Design the landing leg of a 0.76 kg quadcopter, which stands on four of them. It bolts under an arm on a flat seat 32 mm long and 17 mm wide; from the seat's middle, a locating collar 6.8 mm across stands 1 mm proud, and 2.6 mm tapping screws go in 9 mm inboard and 9 mm outboard, driven from below. The ground lies 108 mm below the seat and the foot should bear about 70 mm outboard of the collar, on floors and short grass, taking 19 N upward in a hard landing; 400,000 are made a year.

The foot stands far outboard of its seat, so the leg mainly bends. An open channel in ABS gives depth in that direction for little plastic: 1.6 mm walls, deep at the seat and slim at the foot, with three cross ribs that keep the sides from spreading. With 19 N at the foot's outer edge the lower leg sees about 8 MPa, against some 40 MPa for ABS.

The channel opens inboard, so one core forms it, and a screwdriver reaches both screws between the side walls. The width tapers by 1.3° a side toward the foot. The sole is 2.6 mm thick, with a recess over the collar; a slide forms it with its holes. The foot is a 26 × 21 mm plate, 2.2 mm thick, that flares out of the channel to stand on grass.

CAD program (build123d, mm):

```python
"""Leg, drawn upside down: z points to the ground and x (u in the code) outboard from the craft's middle.

The middle of the seat, where the collar stands, is at x = 69.5, y = 0, z = 82.
"""

import math
from build123d import *

DRAFT = 0.6
SEAT_U = 69.5
SEAT_Z = 82
LEG_SCREWS = (SEAT_U - 9, SEAT_U + 9)
SEAT_COLLAR_D = 6.8
LEG_TOP, FOOT_U, FOOT_LENGTH, FOOT_HALF, FOOT_T = 190, 132.5, 21, 13, 2.2
LEG_BACK = [(85.3, SEAT_Z), (94, 95), (104.5, 110), (120, 135), (131, 157), (138.5, 175), (143, LEG_TOP - 1)]
LEG_FRONT = [(61, SEAT_Z), (63.7, 92), (69.5, 102), (80, 111), (91, 120), (104, 134), (115.5, 149.5), (125, 167), (FOOT_U, LEG_TOP - 1)]
LEG_HALF, LEG_TAPER, LEG_WALL, LEG_SOLE, LEG_RIBS, TOE_U = 6.85, 1.3, 1.6, 2.6, (108, 134, 160), 61.5


def lean(height, draft=DRAFT):
    return abs(height) * math.tan(math.radians(draft))


def peg(x, y, d, z0, z1, draft=DRAFT):
    """A post of diameter d at z0 that thins toward z1; with a negative draft it thickens."""
    base = Plane((x, y, z0), x_dir=(0.6, 0.8, 0), z_dir=(0, 0, math.copysign(1, z1 - z0)))
    if not draft:
        return Solid.make_cylinder(d / 2, abs(z1 - z0), base)
    return Solid.make_cone(d / 2, d / 2 - lean(z1 - z0, draft), abs(z1 - z0), base)


def leg_wedge(inset):
    """The leg's width: it thins toward the foot, which gives the mould its draft."""
    first, last = 50, 160
    halves = [LEG_HALF - inset - (u - LEG_FRONT[0][0]) * math.tan(math.radians(LEG_TAPER)) for u in (first, last)]
    plan = Wire.make_polygon([(first, -halves[0], 70), (last, -halves[1], 70), (last, halves[1], 70), (first, halves[0], 70)])
    return Solid.extrude(Face(plan), (0, 0, 130))


def leg_front(shift=0.0):
    """All that lies inboard of the channel's open edge."""
    line = [(u + shift, z) for u, z in LEG_FRONT]
    with BuildPart() as front:
        with BuildSketch(Plane.XZ):
            with BuildLine():
                Spline(*line)
                Polyline(line[-1], (line[-1][0], 240), (0, 240), (0, 30), (line[0][0], 30), line[0])
            make_face()
        extrude(amount=60, both=True)
    return front.part


def leg_body(inset=0.0):
    """The leg from its back to well inboard of its open edge."""
    back = [(u - inset * 1.2, z) for u, z in LEG_BACK]
    with BuildPart() as body:
        with BuildSketch(Plane.XZ):
            with BuildLine():
                Spline(*back)
                Polyline(back[-1], (52, back[-1][1]), (52, SEAT_Z), back[0])
            make_face()
        extrude(amount=LEG_HALF + 2, both=True)
        add(leg_wedge(inset), mode=Mode.INTERSECT)
        fillet(body.edges().sort_by(SortBy.LENGTH)[-2:], 4 - inset)
    return body.part


def leg_floor(u, inset=LEG_WALL):
    """z of the channel's floor, which rises toward the heel for draft."""
    return SEAT_Z + LEG_SOLE * inset / LEG_WALL + lean(u - 50) - lean(TOE_U - 50)


def leg_channel(inset):
    roof = LEG_TOP - FOOT_T * inset / LEG_WALL - 0.3
    with BuildPart() as channel:
        add(leg_body(inset))
        with BuildSketch(Plane.XZ):
            Polygon((50, leg_floor(50, inset)), (160, leg_floor(160, inset)), (160, roof - 0.3), (50, roof + 1.1), align=None)
        extrude(amount=10, both=True, mode=Mode.INTERSECT)
    return channel.part


def leg_holes():
    return [peg(u, 0, 2.9, SEAT_Z, SEAT_Z + LEG_SOLE + 1, 0) for u in LEG_SCREWS]


toe_r = LEG_HALF - 0.15
with BuildPart() as room:
    add(leg_channel(LEG_WALL))
    for z in LEG_RIBS:
        root = next(u0 + (u1 - u0) * (z - z0) / (z1 - z0) for (u0, z0), (u1, z1) in zip(LEG_BACK, LEG_BACK[1:]) if z <= z1)
        with BuildSketch(Plane.XZ):
            Polygon((root - 9, z - 0.55), (root + 2, z - 0.7), (root + 2, z + 0.7), (root - 9, z + 0.55), align=None)
        extrude(amount=10, both=True, mode=Mode.SUBTRACT)
with BuildPart() as leg:
    add(leg_body())
    for z, length, half in ((LEG_TOP - FOOT_T - 4.5, 7, 4), (LEG_TOP - FOOT_T, FOOT_LENGTH, FOOT_HALF), (LEG_TOP, FOOT_LENGTH, FOOT_HALF)):
        with BuildSketch(Plane((FOOT_U + 0.05, 0, z))):
            with BuildLine():
                side = [(0, half), (0.45 * length, 0.94 * half), (0.84 * length, 0.62 * half)]
                Spline(*((u, -v) for u, v in side), (length, 0), *reversed(side), tangents=((1, 0.03), (-1, 0.03)), tangent_scalars=(1, 1))
                Line((0, half), (0, -half))
            make_face()
    loft(ruled=True)
    split(bisect_by=Plane((FOOT_U, 0, LEG_TOP)).rotated((0, DRAFT, 0)), keep=Keep.BOTTOM)
    add([room.part, leg_front()], mode=Mode.SUBTRACT)
    with BuildPart(mode=Mode.ADD):  # the toe, between the ends of the side walls
        with BuildSketch(Plane((TOE_U, 0, SEAT_Z))):
            Circle(toe_r)
        extrude(amount=LEG_SOLE + 1)
        split(bisect_by=Plane((TOE_U, 0, leg_floor(TOE_U))).rotated((0, -DRAFT, 0)), keep=Keep.BOTTOM)
    add([*leg_holes(), peg(SEAT_U, 0, SEAT_COLLAR_D + 0.2, SEAT_Z, SEAT_Z + 1.2, 0)], mode=Mode.SUBTRACT)

result = leg.part
```
